A small buffer is needed to end the opening stroke of an air gripper, 60 times a minute. The floor of its seat is the datum.

- Seat in a metal cap: 12 mm wide, 2 mm deep, undercut to 13 mm for the first 1 mm above the floor. Its mouth is chamfered to 12.6 mm. The buffer has to hold itself there and go in by hand.
- Piston: flat face 13.9 mm across with a 6 mm screw recess in the middle. It is at 2.6 mm when the stroke is full and should be met 0.5 mm before that. The gripper's other piston is geared to this one and strikes its own metal cap at 0.4 mm past full stroke. Play in the gears lets it run up to 0.17 mm ahead.
- Force: up to 281 N held at 7 bar.
- On the return stroke air comes from outside the buffer's rim and must get under the piston at once.
- Surroundings: greased, dry compressed air.
- Quantity: 3,000 a year.

The buffer must spring back after each stroke and snap past a lip, so it is moulded in TPU, a urethane.

Full stroke leaves 2.6 mm above the floor and contact is wanted 0.5 mm earlier, which makes it 3.1 mm high. The body is 11.8 mm across, 0.1 mm clear of the seat all round. At its foot a bead, 12.8 mm wide and 0.8 mm high, catches in the undercut. Both ends are chamfered. That leaves the bead 12.2 mm wide at its end, which starts in the seat's 12.6 mm mouth, so it can be pressed in by hand.

A 7 mm hole clears the piston's screw recess. About 55 mm² of face is left, so the held force gives 281 / 55 = 5 MPa. How far it yields at each pressure has to be tested, because that sets the last half millimetre of stroke. At 281 N it must yield less than 0.5 + 0.4 - 0.17 = 0.73 mm, or the other piston, ahead by the play in the gears, strikes its cap.

A groove across the top, 1.2 wide and 0.4 deep, lets air in under the piston when it has to leave.

CAD program (CadQuery, mm):

```python
"""Damper."""

import cadquery as cq

LEAD = 0.3  # chamfer at both ends
DAMPER_D = 12
DAMPER_HOLE_D = 7
DAMPER_T = 3.1
DAMPER_PLAY = 0.2
BEAD_D, BEAD_T = 12.8, 0.8  # the damper's bead snaps under a lip of its cap
DAMPER_VENT_W, DAMPER_VENT = 1.2, 0.4  # lets air under the piston

bead = cq.Workplane("XY").circle(BEAD_D / 2).extrude(BEAD_T)
damper = (
    cq.Workplane("XY")
    .circle((DAMPER_D - DAMPER_PLAY) / 2)
    .extrude(DAMPER_T)
    .union(bead)
    .faces("<Z or >Z")
    .edges()
    .chamfer(LEAD)
    .faces(">Z")
    .workplane()
    .hole(DAMPER_HOLE_D)
)
vent = (
    cq.Workplane("XY", origin=(0, 0, DAMPER_T))
    .rect(DAMPER_VENT_W, 2 * DAMPER_D)
    .extrude(-DAMPER_VENT)
)

result = damper.cut(vent)
```
